Three steel hose and drain ports pass through the rear panel of a chiller. They run as cold as −40 °C, and without something between them and the panel, the panel would chill and sweat. Each port needs one such piece outside the panel, so 1,800 a year.

Datum: the panel's outer face, on the port's axis.
- Panel: 1 mm steel, painted, with a 19.5 mm hole.
- Port: M16 thread through the hole, with a 22 mm hexagon as its outer shoulder.
- Inside, a plastic washer of 30 mm outside and 17 mm bore bears on the panel, and a nut pulls the port tight.

The piece must keep the port central in the hole, so that steel never touches steel. It is clamped for good and sees tugs on the hose, glycol and ethanol.

Acetal insulates, stands the clamping and shrugs off both coolants. The shape is round with one step, so it is turned, drilled and parted off in a single set-up.

The flange is 3 mm thick and 30 mm across, while the hexagon measures 25.4 mm over its corners, so the steel always sits on plastic. Through the area under the hexagon, about 200 mm², 3 mm of acetal lets in roughly 1 W at 60 K.

A 19 mm spigot centres the bush in the panel's hole with 0.25 mm of play each side. It is 0.8 mm long, less than the panel's thickness. A longer one could meet the inner washer first, and the nut would then clamp the plastic and leave the panel loose.

The 16.5 mm bore passes the M16 thread and holds it clear of the hole's edge.

CAD program (CadQuery, mm):

```python
"""Port bush."""

import cadquery as cq

BUSH_D, BUSH_T, BUSH_SPIGOT, BUSH_BORE = 30, 3, (19, 0.8), 16.5  # keeps the cold ports off the panel

result = (
    cq.Workplane("XY")
    .circle(BUSH_D / 2)
    .circle(BUSH_BORE / 2)
    .extrude(BUSH_T)
    .union(
        cq.Workplane("XY")
        .circle(BUSH_SPIGOT[0] / 2)
        .circle(BUSH_BORE / 2)
        .extrude(-BUSH_SPIGOT[1])
    )
)
```
